A driverless pallet stacker stands on two hollow legs, each inside a fork. This part is a leg's inner side wall. Lengths run forward from the fork face, heights from the floor.

- Hold one end of a bogie's 20 mm pivot pin at 715 mm, height 48 mm, so that it can't turn. Load: up to 5.2 kN upward.
- Hold a 10 mm m6 dowel at 687 mm, height 48 mm, by its fit alone.
- Take the welds of two 15 mm plates at heights 24 to 39 and 62 to 77 mm, running from −367 to 605 mm.
- Butt against a cross wall at −367 mm, and weld to a bulkhead passed at −150 to −140 mm.
- A cable tube on the lowered fork passes above, its underside at 73 mm.
- Bogie and fork bar leave 23 mm sideways, of which 8 mm must stay free.
- Clear floor steps of 6 mm.
- 600 a year.

The rail is a long flat bar with accurate holes, so it is laser-cut from 12 mm S355. It fits the 15 mm available.

It stands from 24 to 71 mm high, which leaves 2 mm under the cable tube. The worst section is where the welded plates end, 110 mm behind the pivot: 5.2 kN × 110 mm over 12 × 47² / 6 = 4,418 mm³ gives 129 MPa.

The pivot hole is 20 mm. An M6 hole runs down from the top edge into it, for a set screw that locks the pin. The dowel's seat is reamed to 9.98 mm, since only interference holds it. Both are reamed after welding, in line with the opposite wall. The lower front corner rises 15 mm over the last 40 mm, so the tip doesn't catch on a floor joint.

The part in OpenSCAD (millimetres):

```openscad
// Inner rail, drawn lying flat: x runs forward from the fork face, y up from the floor, z through the thickness. So UP points across the rail here, and AFT down to the floor.

$fn = 96;

LEG_Z = 24;
LEG_END = 810;
RAIL_T = 12;
INNER_RAIL_TOP = 71;
LOAD_AXLE = 715;
PIVOT_Z = 48;
AXLE_D = 20;
ROCK_AT = -28;
ROCK_PIN_D = 10;
ROCK_SEAT = ROCK_PIN_D - 0.02;  // reamed under size, since nothing but its fit holds that pin in the rail
WALL_Y = -367;

TOE_RUN = 40;
TOE_RISE = 15;
TOE_R = 8;
TOP_R = 15;
BORE_D = 6;
eps = 0.01;

top = INNER_RAIL_TOP;

// Points on an arc about centre c, from angle a0 to a1
function arc(c, r, a0, a1, steps = 24) =
    [for (i = [0:steps]) let (a = a0 + (a1 - a0) * i / steps) c + r * [cos(a), sin(a)]];

module outline() {
    slope = atan2(TOE_RISE, TOE_RUN);
    toe_y = LEG_Z + TOE_RISE + TOE_R * tan((90 - slope) / 2);

    polygon(concat(
        [[WALL_Y, LEG_Z], [LEG_END - TOE_RUN, LEG_Z]],
        arc([LEG_END - TOE_R, toe_y], TOE_R, slope - 90, 0),
        arc([LEG_END - TOP_R, top - TOP_R], TOP_R, 0, 90),
        [[WALL_Y, top]]
    ));
}

module hole(d, x, y) {
    translate([x, y, -eps])
        cylinder(d = d, h = RAIL_T + 2 * eps);
}

difference() {
    linear_extrude(RAIL_T)
        outline();

    hole(AXLE_D, LOAD_AXLE, PIVOT_Z);
    hole(ROCK_SEAT, LOAD_AXLE + ROCK_AT, PIVOT_Z);

    // From the top edge down into the axle hole
    translate([LOAD_AXLE, top + eps, RAIL_T / 2])
        rotate([90, 0, 0])
            cylinder(d = BORE_D, h = top - PIVOT_Z + eps);
}
```
